In a vehicle's parcel lockers, this piece is one locker's floor and the next one's lid. Datum: x = 0 on the left divider's middle, y = 0 on the rear wall's middle, front at negative y; z = 0 halfway between two doors.

- Dividers 1.5 mm thick at x = 0 and 380, riveted to it (4 mm) at y = -90 and -300, z = 0. Their flanges lie along the rear wall for 20 mm, and behind the front frame for 44 mm, up to y = -426.5. At the row's end, a wall of the same thickness stands in the right divider's place, and the rear wall's own flange lies along it, forward to y = -19.25.
- Front frame at y = -428. Its openings end at z = ±13; the shelf must not stand into them.
- A 20 mm square conduit passes upright at x = 349, y = -346.5.
- A door guide is riveted below at x = 150, y = -379 and -413.
- Parcel of 15 kg, doubled by bumps: 300 N.
- 3,200 a year; light, and without sharp edges at the front.

Between the two openings there are 26 mm of height, and the shelf has to find its stiffness there. I fold 1.5 mm aluminium 5052 down by 22 mm at the front and both sides. The top lies at z = 12 and the flanges end at -10, so both hide behind the frame.

If half of the 300 N is spread along the front edge, the lip alone, 372 mm long, sees 58 MPa. The side flanges carry that edge 126 mm out from the front rivets and see about 78. The sheet yields near 190.

The side flanges take the four rivets. They stop 20 mm short of the back edge, to clear the rear wall's flange at the row's end. The folded lip also gives the hand a round edge.

A window of 20.4 mm lets the conduit through with 0.2 mm of play all round, too little for fingers. Two 4.2 mm holes take the door guide.

The model, in build123d:

```python
"""Shelf."""

import math
from functools import cache
from build123d import *

BODY_Y = 460
COLUMN = 380
STAY_X = 150
STAY_IN = (12, 64)
HANGER_L = 50
SHEET, PLATE, FLANGE = 1.5, 2, 20
LATCH_X = COLUMN - 27
LATCH_L = 70
SURROUND_DEPTH = 30
FACE_Y = BODY_Y - SURROUND_DEPTH
CARCASS_Y = FACE_Y - PLATE
RIVET_Y = (90, 300)
SHELF_UP, SHELF_FLANGE = 12, 22
WIRE_X = LATCH_X - 4
CONDUIT = 20
CONDUIT_PLAY = 0.2
RIVET_HOLE = 4.2
X, Y, Z = Vector(1, 0, 0), Vector(0, 1, 0), Vector(0, 0, 1)
SIGNS = (1, -1)


def sin(a):
    return math.sin(math.radians(a))


def cos(a):
    return math.cos(math.radians(a))


def tan(a):
    return math.tan(math.radians(a))


def at(x, y, z, axis=Z, across=None):
    """A place whose z runs along axis."""
    axis = Vector(axis).normalized()
    return Plane((x, y, z), x_dir=across or (Y if abs(axis.X) > 0.9 else X - axis * axis.X), z_dir=axis).location


def line(points, close=False):
    """Straights through corners (x, y), rounded where a corner is (x, y, radius)."""
    spots, ends, edges = [Vector(*p[:2]) for p in points], [], []
    for k, p in enumerate(spots):
        if len(points[k]) == 2:
            ends.append((p, p))
            continue
        a, b, r = (spots[k - 1] - p).normalized(), (spots[(k + 1) % len(spots)] - p).normalized(), points[k][2]
        half = a.get_angle(b) / 2
        ends.append((p + a * r / tan(half), p + b * r / tan(half)))
        edges.append(Edge.make_three_point_arc(ends[-1][0], p + (a + b).normalized() * (r / sin(half) - r), ends[-1][1]))
    edges += [Edge.make_line(p[1], q[0]) for p, q in zip(ends, ends[1:] + ends[:1] * close) if (p[1] - q[0]).length > 1e-6]
    return Wire.combine(edges)[0]


def outline(points, plane=Plane.XY):
    return plane * Face(line(points, close=True))


def shifted(points, by, close=True):
    """The same corners moved to the left of the line (inward, if it runs anticlockwise)."""
    spots, out = [Vector(*p[:2]) for p in points], []
    for k, p in enumerate(spots):
        a, b = (p - spots[k - 1]).normalized(), (spots[(k + 1) % len(spots)] - p).normalized()
        a, b = (b, b) if k == 0 and not close else (a, a) if k == len(spots) - 1 and not close else (a, b)
        q = p + Z.cross(a + b) * (by / (1 + a.dot(b)))
        out.append((q.X, q.Y, *(r - math.copysign(1, a.cross(b).Z) * by for r in points[k][2:])))
    return out


def slab(x0, x1, y0, y1, z0, z1):
    return Solid.make_box(abs(x1 - x0), abs(y1 - y0), abs(z1 - z0), Plane((min(x0, x1), min(y0, y1), min(z0, z1))))


def rod(d, z0, z1, place=Location()):
    return place * Solid.make_cylinder(d / 2, z1 - z0, Plane.XY.offset(z0))


def holes(places, d, depth, above=0):
    add([rod(d, -depth, above, place) for place in places], mode=Mode.SUBTRACT)


def windows(places, length, width, radius, depth):
    section = outline([(x * length / 2, y * width / 2, radius) for x, y in ((1, -1), (1, 1), (-1, 1), (-1, -1))], Plane.XY.offset(depth))
    add([place * Solid.extrude(section, Z * -2 * depth) for place in places], mode=Mode.SUBTRACT)


def flange(a, b, t, height, plane=Plane.XY, angle=90, radius=None):
    """A bend and its leg on the edge a to b of a sheet that lies on plane, to the left of that edge. A negative height folds down."""
    a, b, outer = Vector(*a), Vector(*b), (radius or t) + t
    corner, along = outer * tan(angle / 2), (b - a).normalized()
    points = [(0, 0), (corner, 0, outer), (corner + abs(height) * cos(angle), abs(height) * sin(angle))]
    points += shifted(points, t, close=False)[::-1]
    if height < 0:
        points = [(p[0], t - p[1], *p[2:]) for p in points]
    return plane * Solid.extrude(outline(points, Plane(a, x_dir=along.cross(Z), z_dir=-along)), b - a)


def pan(x0, x1, y0, y1, t, heights, plane=Plane.XY, short=(0.5,) * 4):
    """A sheet and its flanges, to outside sizes. heights: at y0, x1, y1 and x0. short: how far each stops from the corners."""
    y0, x1, y1, x0 = (edge + way * 2 * t * bool(h) for edge, way, h in zip((y0, x1, y1, x0), (1, -1, -1, 1), heights))
    corners = [Vector(x0, y0), Vector(x1, y0), Vector(x1, y1), Vector(x0, y1)]
    solids = [plane * slab(x0, x1, y0, y1, 0, t)]
    for k, height in enumerate(heights):
        a, b = corners[k], corners[(k + 1) % 4]
        step = (b - a).normalized() * short[k]
        if height:
            solids.append(flange(a + step * bool(heights[k - 1]), b - step * bool(heights[(k + 1) % 4]), t, height, plane))
    return solids


LATCH_Y = SHEET - CARCASS_Y
HANGER_RIVETS = [Pos(0, s * (HANGER_L / 2 - 8), SHELF_UP) for s in SIGNS]
HALF = SHEET / 2
WIRE_WAY, STAY_ANCHOR = Pos(WIRE_X, LATCH_Y + LATCH_L + CONDUIT / 2), Pos(STAY_X, STAY_IN[1] - BODY_Y)


@cache
def make_shelf():
    """Its origin is on the column's line, at the gap between two doors."""
    lie, front, back = Plane.XY.offset(SHELF_UP - SHEET), SHEET + 0.5 - CARCASS_Y, -HALF - SHEET - 0.5
    a, b = HALF + 2 * SHEET, COLUMN - HALF - 2 * SHEET
    with BuildPart() as part:
        add(pan(a, b, front, back, SHEET, (-SHELF_FLANGE, 0, 0, 0), lie))
        add([flange((b, front + 4), (b, back - FLANGE), SHEET, -SHELF_FLANGE, lie), flange((a, back - FLANGE), (a, front + 4), SHEET, -SHELF_FLANGE, lie)])
        holes([at(COLUMN, -y, 0, X) for y in RIVET_Y], RIVET_HOLE, COLUMN)
        windows([Pos(0, 0, SHELF_UP) * WIRE_WAY], CONDUIT + 2 * CONDUIT_PLAY, CONDUIT + 2 * CONDUIT_PLAY, 1, 4)
        holes([STAY_ANCHOR * p for p in HANGER_RIVETS], RIVET_HOLE, SHEET)
    return part.part


result = make_shelf()
```
